Housing of a pneumatic gripper. It forms the cylinder and carries two levers and the finger guide. Datum: middle of the rear face, z along the cylinder, x along finger travel (mm).

- 32 piston between z 10.5 and 35.8, 0.7 MPa; its seal stays within z 12.5 to 28.5. 14 rod beyond, U-cup 14 x 19 x 2.8.
- Rear: recess 34 H9, 4 deep, then a 34 x 1.5 circlip and a 33.9 cap.
- Lever hubs 14 long on 5 mm shafts along y at x ±20, z 56.5; the levers swing above z 45. M4 x 6 set screws under the guide, at (20, -11.5) and (-20, 11.5), hold the shafts.
- Guide on z 67: M4 at (±26, ±15.5), 4 mm dowels at (16, 13) and (-16, -13).
- Machine screws M6: rear (23, -13), (-23, 13), with 5 H9 pin at (23, 13); along y at x ±23, z 40, 13 of thread; right side y ±13, z 48.
- Two M5 ports, left side.
- 4 mm round switches slide in beside the piston.
- 2,000 a year.

The switches need undercut grooves along the whole length. An extrusion in 6063-T6 brings all four with it, and about 750 kg a year pays for the die. The rest is machined from the six faces, then hard anodised so that piston and rod can run on the bare walls.

The section is 60 x 40 mm, which leaves 4 mm over the bore. A 13 mm channel in each narrow side leaves lands 13.5 mm thick for the M6 threads along y. Its floor at x 19.7 just clears those screws, whose edge is at x 20.

The thinnest wall round the pressurised bore is 2.65 mm, between the cap's seat and a switch groove: 0.7 x 17/2.65 = 4.5 MPa.

A 14.2 mm slot from z 45 upward takes the lever hubs with 0.2 mm of play. The ports sit at z 11 and z 32, with 2 mm drillings into the chambers, outside the seal's path.

The model, in build123d:

```python
"""Body. Origin: the middle of the rear face."""

import math
from build123d import *

BASE = (Align.CENTER, Align.CENTER, Align.MIN)
SIDES = (-1, 1)
DRILL_POINT = 140
PITCH = {2.5: 0.45, 4: 0.7, 5: 0.8, 6: 1.0}  # ISO metric coarse
TAP_DRILL = {2.5: 2.05, 4: 3.3, 5: 4.2, 6: 5.1}
MOUTH = 0.3  # chamfer at a tapped or reamed hole
BODY_W, BODY_T, BODY_L, BODY_R = 60, 40, 67, 1
CHANNEL_W, CHANNEL_DEPTH = 13, 10.3  # along each narrow face; its floor clears the mounting screws
SWITCH_X, SWITCH_MOUTH = 12.5, 3
SWITCH_D, SWITCH_DEPTH = 4.2, 2.2  # C-slot for 4 mm round cylinder switches
PROFILE_R = 0.4
SLOT_W, SLOT_Z = 14.2, 45  # lever slot and its floor
BORE_D, BORE_LEAD = 32, 0.4
LEAD_ANGLE = 30  # of the lead-in at the mouth of each bore
RAMP, RAMP_ANGLE = 0.35, 20  # the gentler lead-in behind the circlip groove
ROD_HOLE_D = 14
STROKE = 12.8
RECESS_D, RECESS_DEPTH = 34, 4  # locating recess 34 H9 in the rear face
CLIP_GROOVE_D, CLIP_GROOVE_W = 36, 1.6  # for a DIN 472 circlip 34 x 1.5
CLIP_T = 1.5
ROD_SEAL_D = 19
ROD_GROOVE_Z, ROD_GROOVE_W = 37.5, 3.2
RAMP_L = RAMP / math.tan(math.radians(RAMP_ANGLE))
CLIP_GROOVE_TOP = RECESS_DEPTH + CLIP_GROOVE_W
CAP_T = 4.8
CAP_PLAY = 0.2  # to the shoulder, so that the circlip always finds its groove; the air holds the cap on the circlip
CAP_Z = RECESS_DEPTH + CLIP_T
SHOULDER_Z = CAP_Z + CAP_T + CAP_PLAY
HEAD_TOP = 11.2
BUMPER_T = 1.5
PISTON_Z = CAP_Z + CAP_T + STROKE
BORE_TOP = PISTON_Z + HEAD_TOP + BUMPER_T
MOUNT_M, MOUNT_X, MOUNT_Y = 6, 23, 13  # M6 x 1
FACE_HOLE_Z = 40  # broad faces, tapped into the channels for 13 mm of screw; M5 bolts pass right through
SIDE_HOLE_Z, SIDE_THREAD = 48, 11.5  # right narrow face, for 10 mm of screw
REAR_THREAD = 14.5  # for 13 mm of screw
PIN_HOLE_D, PIN_HOLE_DEPTH = 5, 5  # 5 H9, clocks the gripper on its rear face
PORT_M, PORT_THREAD, PASSAGE_D = 5, 5.5, 2  # M5 x 0.8 pneumatic ports in the left narrow face
OPEN_PORT, CLOSE_PORT = (-MOUNT_Y, 11), (MOUNT_Y, 32)  # y and z
PASSAGE_DEPTH = 23
REAR_HOLES = [(s * MOUNT_X, -s * MOUNT_Y) for s in SIDES]
PIN_HOLE = (MOUNT_X, MOUNT_Y)
BOLT_M = 4
BOLT_X = 26
BOLT_Y = 15.5
BOLT_THREAD = 10
DOWEL_IN_BODY = 6
DOWEL_TIGHT_D = 3.98
BOLTS = [(i * BOLT_X, j * BOLT_Y) for i in SIDES for j in SIDES]
DOWELS = [(s * 16, s * MOUNT_Y) for s in SIDES]
SHAFT_X, SHAFT_Z, SHAFT_HOLE_D = 20, 56.5, 5
SET_M = 4
SET_SCREWS = [(s * SHAFT_X, -s * 11.5) for s in SIDES]


def point_length(d):
    """The length of a drill's point."""
    return d / 2 / math.tan(math.radians(DRILL_POINT / 2))


def lead_length(step):
    """The length of a seal's lead-in that rises by step on the radius."""
    return step / math.tan(math.radians(LEAD_ANGLE))


def core_depth(m, thread):
    """A blind hole is drilled three pitches deeper than its thread."""
    return thread + 3 * PITCH[m]


def pilot(d, depth):
    """Diameter and depth of the drilling under a blind reamed hole."""
    return round(d - 0.2, 1), depth + 0.8


def turned(outline):
    """The solid that an outline of (radius, z) sweeps about Z."""
    with BuildPart() as solid:
        with BuildSketch(Plane.XZ):
            with BuildLine():
                Polyline(outline, close=True)
            make_face()
        revolve(axis=Axis.Z)
    return solid.part


def mouth(d, size=MOUTH):
    """The countersink that chamfers a hole which runs in along +Z."""
    return turned([(0, 0), (d / 2 + size, 0), (0, d / 2 + size)])


def blind_hole(d, depth, drill, drilled):
    """A hole along +Z: chamfer, full diameter, the drilling under it and the drill's point."""
    return turned([(0, 0), (d / 2 + MOUTH, 0), (d / 2, MOUTH), (d / 2, depth), (drill / 2, depth), (drill / 2, drilled), (0, drilled + point_length(drill))])


def tapped_hole(m, thread):
    return blind_hole(m, thread, TAP_DRILL[m], core_depth(m, thread))


def reamed_hole(d, depth):
    return blind_hole(d, depth, *pilot(d, depth))


def into(way, *points):
    """Places on a face, with +Z pointing into the metal."""
    return [Plane(origin=p, z_dir=way).location for p in points]


def body_profile():
    """The section of the extrusion."""
    with BuildSketch() as profile:
        RectangleRounded(BODY_W, BODY_T, BODY_R)
        with GridLocations(BODY_W, 0, 2, 1):
            Rectangle(2 * CHANNEL_DEPTH, CHANNEL_W, mode=Mode.SUBTRACT)
        fillet(profile.vertices().filter_by_position(Axis.Y, -CHANNEL_W, CHANNEL_W), PROFILE_R)
        with GridLocations(2 * SWITCH_X, BODY_T - 2 * SWITCH_DEPTH, 2, 2):
            Circle(SWITCH_D / 2, mode=Mode.SUBTRACT)
        with GridLocations(2 * SWITCH_X, BODY_T, 2, 2):
            Rectangle(SWITCH_MOUTH, 2 * SWITCH_DEPTH, mode=Mode.SUBTRACT)
        lips = [v for v in profile.vertices() if math.isclose(abs(v.Y), BODY_T / 2) and abs(abs(v.X) - SWITCH_X) < SWITCH_MOUTH]
        fillet(lips, PROFILE_R)
    return profile.sketch


recess, bore, rod = RECESS_D / 2, BORE_D / 2, ROD_HOLE_D / 2
cylinder = [(0, 0), (recess + BORE_LEAD, 0), (recess, lead_length(BORE_LEAD)), (recess, CLIP_GROOVE_TOP),
            (recess + RAMP, CLIP_GROOVE_TOP), (recess, CLIP_GROOVE_TOP + RAMP_L), (recess, SHOULDER_Z),
            (bore + BORE_LEAD, SHOULDER_Z), (bore, SHOULDER_Z + lead_length(BORE_LEAD)), (bore, BORE_TOP),
            (rod + MOUTH, BORE_TOP), (rod, BORE_TOP + lead_length(MOUTH)), (rod, SLOT_Z), (0, SLOT_Z)]
with BuildPart() as body:
    extrude(body_profile(), amount=BODY_L)
    with Locations((0, 0, SLOT_Z)):  # lever slot
        Box(BODY_W, SLOT_W, BODY_L, align=BASE, mode=Mode.SUBTRACT)
    add(turned(cylinder), mode=Mode.SUBTRACT)
    with Locations((0, 0, RECESS_DEPTH)):  # circlip groove
        Cylinder(CLIP_GROOVE_D / 2, CLIP_GROOVE_W, align=BASE, mode=Mode.SUBTRACT)
    with Locations((0, 0, ROD_GROOVE_Z)):  # rod seal groove
        Cylinder(ROD_SEAL_D / 2, ROD_GROOVE_W, align=BASE, mode=Mode.SUBTRACT)
    # broad faces: lever shafts and through mounting
    with BuildSketch(Plane.XZ):
        with Locations(*[(s * SHAFT_X, SHAFT_Z) for s in SIDES]):
            Circle(SHAFT_HOLE_D / 2)
        with Locations(*[(s * MOUNT_X, FACE_HOLE_Z) for s in SIDES]):
            Circle(MOUNT_M / 2)
    extrude(amount=BODY_T, both=True, mode=Mode.SUBTRACT)
    for face in SIDES:
        with Locations(*into((0, -face, 0), *[(s * SHAFT_X, face * BODY_T / 2, SHAFT_Z) for s in SIDES])):
            add(mouth(SHAFT_HOLE_D), mode=Mode.SUBTRACT)
        with Locations(*into((0, -face, 0), *[(s * MOUNT_X, face * BODY_T / 2, FACE_HOLE_Z) for s in SIDES])):
            add(mouth(MOUNT_M), mode=Mode.SUBTRACT)
    # right narrow face: mounting threads
    with Locations(*into((-1, 0, 0), *[(BODY_W / 2, s * MOUNT_Y, SIDE_HOLE_Z) for s in SIDES])):
        add(tapped_hole(MOUNT_M, SIDE_THREAD), mode=Mode.SUBTRACT)
    # left narrow face: air ports and their passages
    with Locations(*into((1, 0, 0), (-BODY_W / 2, *OPEN_PORT), (-BODY_W / 2, *CLOSE_PORT))):
        add(tapped_hole(PORT_M, PORT_THREAD), mode=Mode.SUBTRACT)
        Cylinder(PASSAGE_D / 2, PASSAGE_DEPTH, align=BASE, mode=Mode.SUBTRACT)
    # rear face: mounting threads and pin hole
    with Locations(*REAR_HOLES):
        add(tapped_hole(MOUNT_M, REAR_THREAD), mode=Mode.SUBTRACT)
    with Locations(PIN_HOLE):
        add(reamed_hole(PIN_HOLE_D, PIN_HOLE_DEPTH), mode=Mode.SUBTRACT)
    # guide face: bolts, dowels and the shafts' set screws
    with Locations(*into((0, 0, -1), *[(*p, BODY_L) for p in BOLTS])):
        add(tapped_hole(BOLT_M, BOLT_THREAD), mode=Mode.SUBTRACT)
    with Locations(*into((0, 0, -1), *[(*p, BODY_L) for p in DOWELS])):
        add(reamed_hole(DOWEL_TIGHT_D, DOWEL_IN_BODY), mode=Mode.SUBTRACT)
    with Locations(*into((0, 0, -1), *[(*p, BODY_L) for p in SET_SCREWS])):
        Cylinder(SET_M / 2, BODY_L - SHAFT_Z, align=BASE, mode=Mode.SUBTRACT)
        add(mouth(SET_M), mode=Mode.SUBTRACT)

result = body.part
```
